- Turning shell of a magnetic wheel; it carries the tread round a magnet pack that hangs still inside.
- Datum: wheel centre, on the axle.
- Inside: magnet poles reach radius 93.2 mm between the two wheel sides.
- Ends: the wheel sides' rims are 187.84 mm across and lie from 62 to 72 mm each way. Each has six radial M3 threads at 67 mm, evenly spaced.
- Outside: a bonded rubber tread reaches radius 100 mm and needs at least 2.5 mm of rubber at its middle.
- The magnets pull 2 kN toward the steel plate. Every millimetre between them costs pull.
- Worst load: the whole 2 kN on one bead of slag.
- Slag, sparks, plate at 80 °C.
- Six a year.

The wall lies in the magnetic gap, so it must be non-magnetic, thin and hard to dent. Stainless would serve magnetically but weighs nearly three times as much. I choose 7075-T6, whose yield is well above that of 6061, and turn it from thick tube.

The bore is 188 mm, which slides over the wheel sides and leaves 0.8 mm to the poles. The outside is 194 mm: a 3 mm wall, with 3 mm left for rubber. Whether 3 mm resists a slag bead under the full pull is to be tested.

The drum is 144 mm long, flush with the sides' outer faces. Six holes round each end are countersunk for M3. The heads sink about 1.7 mm into the wall, so nothing stands out toward the plate. All four edges have small chamfers; those in the bore help the sides in.

The model, in build123d:

```python
"""Drum. Non-magnetic; its bare ends take the screws."""

import math
from functools import cache
from itertools import pairwise
from build123d import *

WHEEL_R = 100
TREAD_T = 3
DRUM_R, DRUM_IN, DRUM_HALF, RIM_W, RIM_SCREWS = WHEEL_R - TREAD_T, 94, 72, 10, 6
CLEAR = {3: 3.4, 4: 4.5, 5: 5.5, 6: 6.6, 8: 9, 10: 11}
LEAD_IN = 0.5


def polar(r, angle):
    return r * math.cos(math.radians(angle)), r * math.sin(math.radians(angle))


def circle_of(pcd, count, start=0):
    return [polar(pcd / 2, start + 360 * k / count) for k in range(count)]


def facing(at, way):
    """A place whose z points along way."""
    return Location(Plane(origin=at, z_dir=way))


def outline(points, plane=Plane.XY):
    """A polygon; a third figure at a corner rounds it."""
    with BuildSketch() as sketch:
        Polygon(*counterclockwise([p[:2] for p in points]), align=None)
        for p in points:
            if len(p) > 2:
                fillet(sketch.vertices().sort_by_distance(p[:2])[0], p[2])
    return plane * sketch.sketch


def counterclockwise(points):
    return points if sum(a[0] * b[1] - a[1] * b[0] for a, b in pairwise([*points, points[0]])) > 0 else points[::-1]


def profile(*points):
    """Half a section (r, z) to revolve about z; a third figure at a corner chamfers it."""
    corners = []
    for before, p, after in zip((points[-1], *points), points, (*points[1:], points[0])):
        here = Vector(p[:2])
        corners += [tuple(here + (Vector(q[:2]) - here).normalized() * p[2])[:2] for q in (before, after)] if len(p) > 2 else [p]
    return outline(corners, Plane.XZ)


@cache
def spun(*points):
    with BuildPart() as body:
        revolve(profile(*points), Axis.Z)
    return body.part


def cut(tool, places):
    """Takes the tool out of the piece being built; its z points out of the face."""
    with Locations(*places):
        add(tool, mode=Mode.SUBTRACT)


def countersunk(m, depth):
    """For ISO 10642, whose head is 2.24 d across."""
    return spun((0, 0), (1.12 * m, 0), (CLEAR[m] / 2, CLEAR[m] / 2 - 1.12 * m), (CLEAR[m] / 2, -depth), (0, -depth))


def radial(r, z, count, start=0):
    return [facing((x, y, z), (x, y, 0)) for x, y in circle_of(2 * r, count, start)]


RIM_PLACES = [p for k in (-1, 1) for p in radial(DRUM_R, k * (DRUM_HALF - RIM_W / 2), RIM_SCREWS)]

with BuildPart() as drum:
    revolve(profile((DRUM_IN, -DRUM_HALF, LEAD_IN), (DRUM_R, -DRUM_HALF, LEAD_IN), (DRUM_R, DRUM_HALF, LEAD_IN), (DRUM_IN, DRUM_HALF, LEAD_IN)), Axis.Z)
    cut(countersunk(3, 4), RIM_PLACES)

result = drum.part
```
